Four keys on a mower's console must work in the rain, and the lid beneath them is open to the electronics. This part gives the keys and closes those openings.

Datum: the lid's face, at the middle of the display.
- A panel clamps it, leaving 0.8 mm above the lid; the panel's top is at 4 mm. The panel bows between its screws.
- Keys at x = 24, y = ±9 and ±27. Panel openings 10 × 12 mm, lid openings 12.6 × 14.6 mm, switch tops at z = -6.
- Display: a 29 × 53 mm collar on the panel enters a 32.2 × 56.2 mm opening in the lid.
- The lid has a groove 1.6 mm wide and 2.6 mm deep, its centre line 68 × 90 mm, from x = -35 to 33.
- Screw posts of 6.3 mm at x = -28 and 23, y = ±39.
- Hose jets, sun, frost; 20,000 a year.

Because the panel bows, a flat gasket under it would lose pressure between the screws. The seal therefore works sideways. One lip runs round the edge and another round the display. Each is 2 mm thick and pressed into a 1.6 mm gap, so it is squeezed by 20% however the panel lies. Both are 1.8 mm deep and bevelled at the tip to start easily.

Only the screw posts are sealed from above. Round each 6.8 mm hole stands a bead 0.25 mm high, right where the screw pulls.

The keys are 9 × 11 mm and rise 1.2 mm above the panel. Each hangs on a web 0.8 mm thick and 1.8 mm wide, which lets it sink. A 4 mm plunger ends 0.3 mm above its switch, so a resting key never presses it.

Silicone stays soft in frost and stands the sun. Mat, lips, keys and plungers come out of one compression mould.

CAD program (CadQuery, mm):

```python
"""Keypad. Lips round its edge and round the display are squeezed sideways, so they seal however the panel bows; the screws squeeze the beads round their posts.
Each key sinks on its web onto a switch.
The brief's datum, on the lid's face at the middle of the display, lies here at (-105, 0, 210)."""

import math
import cadquery as cq

DRAFT = 1.5
FINE_DRAFT = 0.6
SMALL_BOSS_D = 6.5
SIDES = (-1, 1)
CONSOLE_Z = 210
PANEL_H = 4
MAT = (-141, -71, -46, 46, 5)
MAT_GAP = 0.8
PANEL_SCREWS, LCD = ((-133, 39), (-82, 39)), (-118, -92, -25, 25, 2)
BEAD_W, BEAD_H = 1.1, 0.25
LIP_W = 2
LIP_H = 1.8
LIP_LEAD = 0.6
LIP_GAP = 1.6
LCD_COLLAR = 1.5
KEYS_X = -81
KEYS_Y = (-27, -9, 9, 27)
KEY_SIZE = (9, 11)
DISPLAY_TOP = 199


def pairs(spots):
    """Each spot and its twin on the other side."""
    return [(x, side * y) for x, y in spots for side in SIDES]


def slope(height, draft):
    return abs(height) * math.tan(math.radians(draft))


def outline(oblong, z=0, grow=0):
    """A rounded oblong (x0, x1, y0, y1, radius), grown outward all round."""
    x0, x1, y0, y1, r = oblong
    return (
        cq.Sketch()
        .rect(x1 - x0 + 2 * grow, y1 - y0 + 2 * grow)
        .vertices()
        .fillet(r + grow)
        .reset()
        .moved(cq.Location(cq.Vector((x0 + x1) / 2, (y0 + y1) / 2, z)))
    )


def stack(oblong, *levels):
    """A solid of one outline through levels (z, grow)."""
    return cq.Workplane("XY").placeSketch(*(outline(oblong, z, grow) for z, grow in levels)).loft(ruled=True)


def drafted(oblong, z0, z1, grow=0, draft=DRAFT):
    """An extrusion from z0 that narrows toward z1."""
    return stack(oblong, (z0, grow), (z1, grow - slope(z1 - z0, draft)))


def wall_along(oblong, grow, *levels):
    """A wall along an outline that is grown outward, through levels (z, width)."""
    outer, inner = (stack(oblong, *((z, grow + side * width / 2) for z, width in levels)) for side in (1, -1))
    return outer.cut(inner)


def boss(x, y, root, tip, d, draft=FINE_DRAFT):
    """A drafted post, d across at its tip."""
    height = abs(tip - root)
    return cq.Workplane(
        obj=cq.Solid.makeCone(
            d / 2 + slope(height, draft), d / 2, height, cq.Vector(x, y, root), cq.Vector(0, 0, math.copysign(1, tip - root))
        )
    )


def key_plan(y):
    return (KEYS_X - KEY_SIZE[0] / 2, KEYS_X + KEY_SIZE[0] / 2, y - KEY_SIZE[1] / 2, y + KEY_SIZE[1] / 2, 2.5)


top, crest, tip, inner_lip = CONSOLE_Z + MAT_GAP, CONSOLE_Z + MAT_GAP + BEAD_H, CONSOLE_Z - LIP_H, LCD_COLLAR + LIP_GAP / 2
lip = (CONSOLE_Z, LIP_W), (tip + LIP_LEAD, LIP_W - 2 * slope(LIP_H - LIP_LEAD, FINE_DRAFT)), (tip, LIP_W - 2 * LIP_LEAD)

mat = (
    drafted(MAT, CONSOLE_Z, top)
    .union(wall_along(MAT, -LIP_W / 2, *lip))
    .union(wall_along(LCD, inner_lip, *lip))
)
for x, y in pairs(PANEL_SCREWS):
    mat = mat.union(boss(x, y, top, crest, SMALL_BOSS_D + 0.3 + 2 * BEAD_W))
for y in KEYS_Y:
    mat = mat.union(drafted(key_plan(y), top, CONSOLE_Z + PANEL_H + 1.2))
    mat = mat.union(boss(KEYS_X, y, CONSOLE_Z, DISPLAY_TOP + 5.3, 4))

screw_holes = (
    cq.Workplane("XY", origin=(0, 0, CONSOLE_Z))
    .pushPoints(pairs(PANEL_SCREWS))
    .circle((SMALL_BOSS_D + 0.3) / 2)
    .extrude(2)
)
mat = mat.cut(drafted(LCD, CONSOLE_Z, CONSOLE_Z + 2, inner_lip - LIP_W / 2)).cut(screw_holes)

result = mat
```
